Steadies the foot of a vertical ball screw and carries the slide's lower buffer. The screw's top end is located elsewhere, so this end must be free to move lengthwise.

Datum: screw axis, and the top of its foot bearing (z 0).
- Bearing 626: 19 mm outside, z −6 to 0.
- Back plate: its face is 22 behind the axis, 92 wide, down to z −14. M4 screws come through it at x ±15, z −5; 5 mm dowels at x ±29, z −3.
- At the end of travel the nut's flange, 40 × 30, is at z 8, its screw heads at z 4, and the slide's underside at z 18.
- Buffer: 10 mm across, 8 high, M4 stud, at x 29.5, 4 ahead of the axis. The slide meets it 1 mm past its travel, with up to 550 N.
- The slide moves 16 ahead of the axis; rails start at z 11.
- 200 a year.

Bearing bore and dowel holes must agree if the screw is to run true, so they are made in one milled block of 6061, anodised with its fits masked. It is 74 × 35.5 × 21 mm and stays 2.5 mm behind the slide.

The bore is 19.02 mm and goes right through, so the bearing can slide as the screw grows. A 44 mm wide channel, cut down to z 0, lets the nut's flange in. The shoulders beside it rise to z 9: with 8 mm of buffer on one of them, the slide touches 1 mm past its travel.

The buffer's 550 N acts 26 mm ahead of the plate. The dowel next to the buffer takes nearly all of it in shear, 28 MPa. The tipping moment, 14.3 N·m about the lower edge 7 mm below the screws, pulls about 2 kN on the two M4 together, most of it on the one nearer the buffer, so their threads are 12 mm deep.

CAD program (CadQuery, mm):

```python
"""Lower bearing block. The finished part's origin is on the screw axis at the block's underside, 12 below the brief's z 0."""

import cadquery as cq

SIDES = (-1, 1)
PITCH = {4: 0.7}
CORE = {4: 3.3}
DOWEL_SLIP = 5.02
LEAD_IN = 0.5
PLATE_Y = 316
SCREW_Y = 294
SCREW_Z = 439
Z_RAIL_X = 29.5
BLOCK_HALF = 37
BLOCK_Y = 280.5
LOWER_Z = (427, 448)
BUFFER_Y = 290
BLOCK_SCREWS = [(434, s * 15) for s in SIDES]  # (z, x) on the rear face
BLOCK_DOWELS = [(436, s * 29) for s in SIDES]


def tap(body, plane, points, m, depth):
    return (
        body.copyWorkplane(plane)
        .pushPoints(points)
        .cboreHole(CORE[m], m, depth, depth + 2 * PITCH[m])
    )


def ream(body, plane, points, d, depth):
    return (
        body.copyWorkplane(plane)
        .pushPoints(points)
        .cboreHole(round(d - 0.2, 1), d, depth, depth + 1)
    )


def make_lower_bearing_block():
    seat = cq.Workplane("XY", origin=(0, 0, SCREW_Z))
    top = cq.Workplane("XY", origin=(0, 0, LOWER_Z[1]))
    rear = cq.Workplane("ZX", origin=(0, PLATE_Y, 0))

    lower = cq.Workplane("XY", origin=(0, BLOCK_Y, LOWER_Z[0])).box(
        2 * BLOCK_HALF, PLATE_Y - BLOCK_Y, LOWER_Z[1] - LOWER_Z[0], centered=(True, False, False)
    )
    # the nut's flange comes down here
    lower = lower.cut(
        cq.Workplane("XY", origin=(0, BLOCK_Y, SCREW_Z)).box(
            44, PLATE_Y - BLOCK_Y, LOWER_Z[1] - SCREW_Z, centered=(True, False, False)
        )
    )
    # bearing 626, free to float
    lower = (
        lower.copyWorkplane(seat)
        .pushPoints([(0, SCREW_Y)])
        .cskHole(19.02, 19.02 + 2 * LEAD_IN, 90)
    )
    lower = tap(lower, top, [(Z_RAIL_X, BUFFER_Y)], 4, 8)
    lower = tap(lower, rear, BLOCK_SCREWS, 4, 12)
    lower = ream(lower, rear, BLOCK_DOWELS, DOWEL_SLIP, 7)
    return lower.translate((0, -SCREW_Y, -LOWER_Z[0]))


result = make_lower_bearing_block()
```
